This lid closes the top of a gearbox and carries its two hand levers, outdoors and over splashing oil. Take the first lever's pivot as the datum; the second is 52 mm along the box and 64 across it, and both are 66.5 above the joint. Each lever is 14 mm thick, turns on a 6 mm pin in a 35.7 mm ball, and reaches 97 below its pivot, where its tip swings 32 mm each way across the box on the first and 18 on the second. A rubber cap rides on a 51 mm ball-shaped surface round each pivot. Four M8 bolts stand at -38 and 73 along, and at -46 and 100 across toward the second lever. A breather with an M16 thread is needed too; 200 a year.

Two hollow towers on a plate are a natural sand casting, and grey iron is cheap, stiff and a good bearing for the levers' balls. A core hollows each tower up to its head, which is then bored.

The plate is 137 × 172 mm and 11 thick, which takes in the bolts with 13 mm to each edge. The towers have 7 mm walls, and their feet follow the levers' swing. At the joint the first lever leans out at most 31 mm, its own thickness included, so its tower is 94 mm wide at the foot and 80 inside. The second needs 20 mm, so 64 outside and 50 inside are enough.

Each tower ends in a 51 mm ball about the pivot, for the rubber cap. A 36 mm bore guides the lever's ball, with a 6 mm cross hole for the pin.

The bolts and the breather sit on spot faces 2 mm deep, because the cast top is neither flat nor smooth.

CAD program (CadQuery, mm):

```python
"""Shift lid. x runs along the box, y across it toward the second lever, and z up from the joint; the first lever's pivot is at (270, -19, 66.5)."""

import math
import cadquery as cq

CLEAR = {6: 6.6, 8: 9, 10: 11, 12: 13.5, 16: 17.5, 20: 22}
GASKET = 0.5
DRAFT = 1.5
CASTING = 3
LID_Y, LID_T, LID_FROM, LID_TO, LID_NEAR, LID_FAR, LID_R = 420, 11, 219, 356, 78, -94, 13
LID_SEAT = LID_T - 2
LID_SPOT_D = 18
BREATHER_SPOT_D = 24
LID_BOLTS = [(x, z) for z in (LID_NEAR - LID_R, LID_FAR + LID_R) for x in (LID_FROM + LID_R, LID_TO - LID_R)]
COVER_BOLT = 8
PLUG_D = 16
BREATHER = (269, -56)
PIVOT_Y = 487
LEVER_BALL_D = 36
LEVER_PIN_D = 6
TOWER_NECK_D, TOWER_NECK_Y, TOWER_WALL, TOWER_HEAD_R = 52, 474, 7, 25.5  # the head is a ball about the lever's pivot
SHIFTS = {  # tower (x, z, foot)
    "speed": dict(tower=(270, 19, 94)),
    "reversing": dict(tower=(322, -45, 64)),
}


def tower_section(foot):
    neck, pivot = TOWER_NECK_Y - LID_Y - GASKET, PIVOT_Y - LID_Y - GASKET
    diagonal = TOWER_HEAD_R * math.sqrt(0.5)
    return (
        cq.Sketch()
        .segment((0, LID_T - 1), (foot / 2, LID_T - 1))
        .segment(((TOWER_NECK_D + 1) / 2, neck))
        .segment((TOWER_HEAD_R, pivot))
        .arc((diagonal, pivot + diagonal), (0, pivot + TOWER_HEAD_R))
        .close()
        .assemble()
        .vertices(">>Y[1]")
        .fillet(10)
    )


def lid_block():
    """The z of the lid's edges, bolts, breather and towers runs across the box, away from the second lever: it is the lid's -y."""
    outline = cq.Sketch().rect(LID_TO - LID_FROM, LID_NEAR - LID_FAR).vertices().fillet(LID_R)
    block = (
        cq.Workplane("XY", origin=((LID_FROM + LID_TO) / 2, -(LID_NEAR + LID_FAR) / 2, 0))
        .placeSketch(outline)
        .extrude(LID_T, taper=DRAFT)
    )
    for x, z, foot in (shift["tower"] for shift in SHIFTS.values()):
        tower = (
            cq.Workplane("XZ", origin=(x, -z, 0))
            .placeSketch(tower_section(foot))
            .revolve(360, (0, 0, 0), (0, 1, 0))
        )
        block = block.union(tower)
    return block


def tower_core(x, y, foot):
    """The hollow of a tower, and the core's print under the lid."""
    inside, ceiling = foot - 2 * TOWER_WALL, TOWER_NECK_Y - LID_Y - GASKET - 4
    profile = [(0, -30), (inside - 3, -30), (inside + 1, -CASTING), (inside, LID_T - 3), (TOWER_NECK_D - 2 * TOWER_WALL, ceiling), (0, ceiling)]
    return (
        cq.Workplane("XZ", origin=(x, y, 0))
        .polyline([(d / 2, z) for d, z in profile])
        .close()
        .revolve(360, (0, 0, 0), (0, 1, 0))
    )


lid = lid_block()
for x, z, foot in (shift["tower"] for shift in SHIFTS.values()):
    pivot = (x, -z, PIVOT_Y - LID_Y - GASKET)
    lid = (
        lid.cut(tower_core(x, -z, foot))
        .cut(cq.Workplane("XY", origin=pivot).cylinder(60, LEVER_BALL_D / 2))
        .cut(cq.Workplane("YZ", origin=pivot).cylinder(TOWER_NECK_D + 4, LEVER_PIN_D / 2))
    )

top = cq.Workplane("XY", origin=(0, 0, LID_T))
lid = (
    lid.copyWorkplane(top)
    .pushPoints([(x, -z) for x, z in LID_BOLTS])
    .cboreHole(CLEAR[COVER_BOLT], LID_SPOT_D, LID_T - LID_SEAT)
    .copyWorkplane(top)
    .pushPoints([(BREATHER[0], -BREATHER[1])])
    .cboreHole(PLUG_D, BREATHER_SPOT_D, LID_T - LID_SEAT)
)

result = lid
```
